- A robot's lifting deck is raised by pairs of links. This pin joins one pair to the end of a lifting beam; there are four joints in a robot, so 600 a year.
- The beam is 16 mm thick with a reamed 10 mm hole. A 5 mm link stands on each side of it, with a dry-running bush of 10 mm bore.
- Beam, links and whatever holds the pin at either end need 0.5 mm of running gap between them: four gaps in all.
- The links swing through 48 degrees at each stroke and load the pin with up to 1.4 kN together.
- A frame wall passes 6 mm beyond the outer link's running gap. The inner side is open, and reached from above.
- No lubrication. The joint must come apart for service, with the lift out of the frame: it is put together outside and lowered in whole.

Each link puts 700 N on the pin, with its middle 3 mm from the beam's face. The pin is loose in the beam, which bears on it along all 16 mm, so the bending grows to 700 x (3 + 8 / 2) = 4.9 N m at mid-beam, or about 50 MPa at 10 mm: strength is not the limit. 42CrMo4 is taken for a hard-wearing journal in the dry bushes, and the pin is turned in one piece.

- **Shank:** 9.96 mm, a running fit in bushes and beam.
- **Grip:** 16 + 2 x 5 + 4 x 0.5 = 28 mm from head to groove.
- **Outer end:** a plain head, 15 mm across and only 3 mm thick, leaves 3 mm to the frame wall.
- **Inner end:** a groove 8 mm in diameter and 1.05 mm wide takes a standard E-clip, pushed on from above. The shank runs 3 mm past the grip to back the clip, and its end is chamfered to enter the bushes.

The model, in OpenSCAD:

```openscad
// Beam pin.

$fn = 96;

LINK_T = 5;
LINK_GAP = 0.5;
PIN_D = 10;
PIN_PLAY = 0.04;
CLIP_D = 8;  // DIN 6799
CLIP_GROOVE = 1.05;
BEAM_W = 16;
PIN_GRIP = BEAM_W + 2 * LINK_T + 4 * LINK_GAP;

PIN_END = PIN_GRIP + 3;

PIN_HEAD_D = 15;
PIN_HEAD_T = 3;

// Revolves (diameter, z) corners about z.
module turned(profile) {
    rotate_extrude()
        polygon([for (c = profile) [c[0] / 2, c[1]]]);
}

function pin_shank() =
    let (d = PIN_D - PIN_PLAY)
    [
        [d, 0],
        [d, PIN_GRIP],
        [CLIP_D, PIN_GRIP],
        [CLIP_D, PIN_GRIP + CLIP_GROOVE],
        [d, PIN_GRIP + CLIP_GROOVE],
        [d, PIN_END - 0.5],
        [d - 1, PIN_END],
        [0, PIN_END]
    ];

turned(concat(
    [[0, -PIN_HEAD_T], [PIN_HEAD_D, -PIN_HEAD_T], [PIN_HEAD_D, 0]],
    pin_shank()
));
```
